- Closes the long side of a sandwich board between two steel skins 51 apart, and supports their rims.
- Datum: the upper skin's underside, on the line of the outermost holes. The skins end 12.5 outward of it; the core begins 12.5 inward.
- End walls stand 850.3 apart.
- Under the holes hang 34 plastic cups at 25 pitch, centred on the length, 9.7 across and 20 deep. Each belongs to a flange 12 wide and 1.6 deep that comes from the core side and ends in a half circle round the hole.
- Steel corner covers 1 thick go on the outer face, and must stay inside the skins' edge.
- The core, 50.8 high, must set the skins' spacing.
- 1,500 N may stand on the rim; spills run down the side.
- 600 needed a year.

A solid wall supports the rim and can be hollowed just where the cups hang. MDF routs cleanly and cheaply; it is sealed all over against spills.

The wall is 20.85 thick. Its outer face sits 4 inside the skins' edge, which hides the 1 mm covers, and 0.15 is left for glue at the core. At 50.7 high it is 0.1 lower than the core, so the skins seat on the core first and adhesive fills the rest.

Each cup gets a pocket 11 across and 21 deep, with 0.65 clearance a side and 3 of wall outside it. Channels 13 wide and 2 deep run in from the core side and end round, like the flanges. The 12 mm lands between them are glued to the skin itself.

If 1,500 N stands on 100 mm of rim, four lands of 12 x 20.85 take it at 1.5 N/mm².

The part in CadQuery (millimetres):

```python
"""Long wall."""

import cadquery as cq

LENGTH = 900
BOARD_T = 58
TOP_T, BOTTOM_T = 4, 3
GRID = 25
COLUMNS = LENGTH // GRID
CORE_H = BOARD_T - TOP_T - BOTTOM_T
CORE_STRIPS = COLUMNS - 2
WALL_INSET = 4
WALL_BOND = 0.15  # urethane adhesive; the walls stay lower than the core
WALL_T, WALL_H = GRID - WALL_INSET - WALL_BOND, CORE_H - 2 * WALL_BOND
POCKET, POCKET_DEPTH = 11, 21
POCKET_OFFSET = WALL_INSET + (WALL_T - GRID) / 2
WALL_X = LENGTH / 2 - WALL_INSET
LONG_WALL = 2 * (WALL_X - WALL_T)
FLANGE = 12
CHANNEL, CHANNEL_DEPTH = FLANGE + 1, 2  # clears the flange, so that core and walls are bonded to the skin itself
STANDING = (True, True, False)


def side_wall(length, cups):
    """Stands on edge with its pockets over the x axis and its outer face toward -y.

    z = 0 is the lower edge; the brief's datum, the upper skin's underside, is at z = 50.85.
    """
    return (
        cq.Workplane("XY")
        .center(0, POCKET_OFFSET)
        .box(length, WALL_T, WALL_H, centered=STANDING)
        .faces(">Z")
        .workplane(origin=(0, 0, WALL_H))
        .rarray(GRID, 1, cups, 1)
        .hole(POCKET, POCKET_DEPTH)
    )


wall = (
    side_wall(LONG_WALL, CORE_STRIPS)
    .faces(">Z")
    .workplane(origin=(0, WALL_T / 2, WALL_H))
    .rarray(GRID, 1, CORE_STRIPS, 1)
    .slot2D(WALL_T + CHANNEL, CHANNEL, 90)
    .cutBlind(-CHANNEL_DEPTH)
)

result = wall
```
